Outer wall at the control corner of an air shower's side case: chamber strip, end face beside the entry door, half the outer side.

- Datum: x outward from the chamber face, y inward from the end face, z from the floor.
- Between sole (z = 2 mm) and lid (2,199). Meets a partition at y = 140 and the other half-skin at x = 250, y = 500.
- Chamber strip: door frame, M5 at y = 87, z = 150 to 1,950 every 450, its flange ending at y = 95; roof, M5 at y = 50 and 100, z = 2,145; 22 mm sensor, stop button (head 36) and buzzer at z = 1,200, 1,370, 1,540.
- End face, x = 125: 100 mm gauge at z = 1,250, three M4 on 116; 22 mm stop button 1,370; 150 mm square key panel 1,502, M4 130 apart; 22 mm switch 1,700; 19 mm lamp 1,927. M20 gland at x = 65, z = 2,110.
- Four such walls share a 320 kg machine.
- Wiped with isopropanol.
- 300 yearly.

One sheet has to form three faces of the case and carry the controls, so it is laser-cut flat with all its openings and then folded. Stainless steel 304 needs no paint, which isopropanol would attack.

The sheet is 1 mm thick. The blank is about 0.93 x 2.2 m, or 16 kg. At 2 mm each of the four skins would gain another 16 kg, some 65 kg in a 320 kg machine.

Sheet this thin holds no machine thread, so the M4 and M5 points are holes for pressed-in nuts.

A 25 mm flange lies against the partition. At the middle of the outer side a 15 mm flange turns inward to meet the other half, which puts the seam's weld inside the case.

The three units in the chamber strip sit at y = 117 mm, about midway between the door frame's flange at 95 and the strip's edge at 140. The 36 mm stop button then clears both by at least 4 mm.

The key panel's opening is 110 x 120 mm, which leaves a rim for its four nuts.

The part in OpenSCAD (millimetres):

```openscad
// Entry skin. Here y = 0 is at the seam, and the end face lies at y = -500.

$fn = 180;

WIDTH = 1300;
DEPTH = 1000;
HEIGHT = 2200;
PASSAGE = 800;
CASE_W = (WIDTH - PASSAGE) / 2;
SHEET = 1;
HEAVY = 2;
LONG_BEND = 3;  // inside radius of the full-height folds
CLINCH_4 = 5.4;  // clinch nuts: hole
CLINCH_5 = 6.4;
BAY = 360;
CASE_FOOT = HEAVY;
CASE_TOP = HEIGHT - SHEET;
SEAM_FLANGE = 15;
WALL_FLANGE = 25;
ROOF_SCREW_Y = [400, 450];
ROOF_SCREW_Z = 2145;
MAINS_THREAD = 20;
FRAME_DEPTH = 75;
FRAME_SCREW_Y = FRAME_DEPTH + 12;
JAMB_SCREW_Z = [for (k = [0:4]) 150 + 450 * k];
COLUMN_X = CASE_W / 2;
PILOT_Z = 1927;
BUTTON_Z = 1502;
// panel units; the large one to IEC 60947-5-1
SMALL_UNIT = 19;
LARGE_UNIT = 22;
UNIT_PLAY = 0.3;
// entry side
BUZZER_Z = 1540;
STOP_Z = 1370;
SENSOR_Z = 1200;
SWITCH_Z = 1700;
MAINS_X = 65;
MAINS_Z = 2110;
STRIP_Y = -383;
GAUGE_Z = 1250;
GAUGE_HOLE = 102;
GAUGE_PCD = 116;
FASCIA_HOLE = [110, 120];
FASCIA_SCREWS = [for (x = [-65, 65], y = [-65, 65]) [x, y]];

function circle_of(radius, count, start = 0) =
    [for (k = [0:count - 1]) let (a = start + 360 * k / count) radius * [cos(a), sin(a)]];

GAUGE_SCREWS = circle_of(GAUGE_PCD / 2, 3, 90);

// A frame on a plane parallel to the chamber wall: X along y, Y up, Z into the side case.
module wall(x = 0, y = 0, z = 0) {
    translate([x, y, z]) rotate([90, 0, 90]) children();
}

// A frame on a plane parallel to the door: X along x, Y up, Z out of the cabinet.
module front(x = 0, y = 0, z = 0) {
    translate([x, y, z]) rotate([90, 0, 0]) children();
}

// Round holes at points of a frame, reaching depth to either side of it.
module holes(points, d, depth = 4) {
    for (p = points)
        translate(p) cylinder(d = d, h = 2 * depth, center = true);
}

module window(size, radius, depth = 4) {
    linear_extrude(2 * depth, center = true)
        offset(r = radius)
            square([size.x - 2 * radius, size.y - 2 * radius], center = true);
}

// The unit normal to the left of the way from a to b.
function left(a, b) = [a.y - b.y, b.x - a.x] / norm(b - a);

// The path moved inset to its left, its left-hand corners rounded; radius is that of the path itself.
function rounded(path, radius, inset) =
    let (last = len(path) - 1, steps = $fn / 4)
    [
        path[0] + inset * left(path[0], path[1]),
        for (k = [1:last - 1])
            let (
                a = left(path[k - 1], path[k]),
                b = left(path[k], path[k + 1]),
                centre = path[k] + (a + b) * radius / (1 + a * b),
                start = atan2(-a.y, -a.x),
                turn = acos(a * b)
            )
            for (i = [0:steps])
                let (angle = start + turn * i / steps)
                centre + (radius - inset) * [cos(angle), sin(angle)],
        path[last] + inset * left(path[last - 1], path[last])
    ];

// The section of a folded sheet that lies to the left of path. radius: inside the bends.
module folded(path, t, radius) {
    outside = rounded(path, radius + t, 0);
    inside = rounded(path, radius + t, t);
    polygon(concat(outside, [for (i = [len(inside) - 1:-1:0]) inside[i]]));
}

// Half of a case's outside: wall strip, column face and outer side as far as the seam.
module skin() {
    difference() {
        translate([0, 0, CASE_FOOT])
            linear_extrude(CASE_TOP - CASE_FOOT)
                folded([
                    [WALL_FLANGE, -BAY], [0, -BAY], [0, -DEPTH / 2], [CASE_W, -DEPTH / 2],
                    [CASE_W, 0], [CASE_W - SEAM_FLANGE, 0]
                ], SHEET, LONG_BEND);
        wall() {
            holes([for (z = JAMB_SCREW_Z) [FRAME_SCREW_Y - DEPTH / 2, z]], CLINCH_5);
            holes([for (y = ROOF_SCREW_Y) [-y, ROOF_SCREW_Z]], CLINCH_5);
        }
    }
}

difference() {
    skin();
    front(COLUMN_X, -DEPTH / 2) {
        holes([[0, PILOT_Z]], SMALL_UNIT + UNIT_PLAY);
        holes([[0, STOP_Z], [0, SWITCH_Z]], LARGE_UNIT + UNIT_PLAY);
        holes([[MAINS_X - COLUMN_X, MAINS_Z]], MAINS_THREAD + UNIT_PLAY);
        translate([0, BUTTON_Z]) {
            window(FASCIA_HOLE, 5);
            holes(FASCIA_SCREWS, CLINCH_4);
        }
        translate([0, GAUGE_Z]) {
            holes([[0, 0]], GAUGE_HOLE);
            holes(GAUGE_SCREWS, CLINCH_4);
        }
    }
    wall(0, STRIP_Y)
        holes([[0, BUZZER_Z], [0, STOP_Z], [0, SENSOR_Z]], LARGE_UNIT + UNIT_PLAY);
}
```
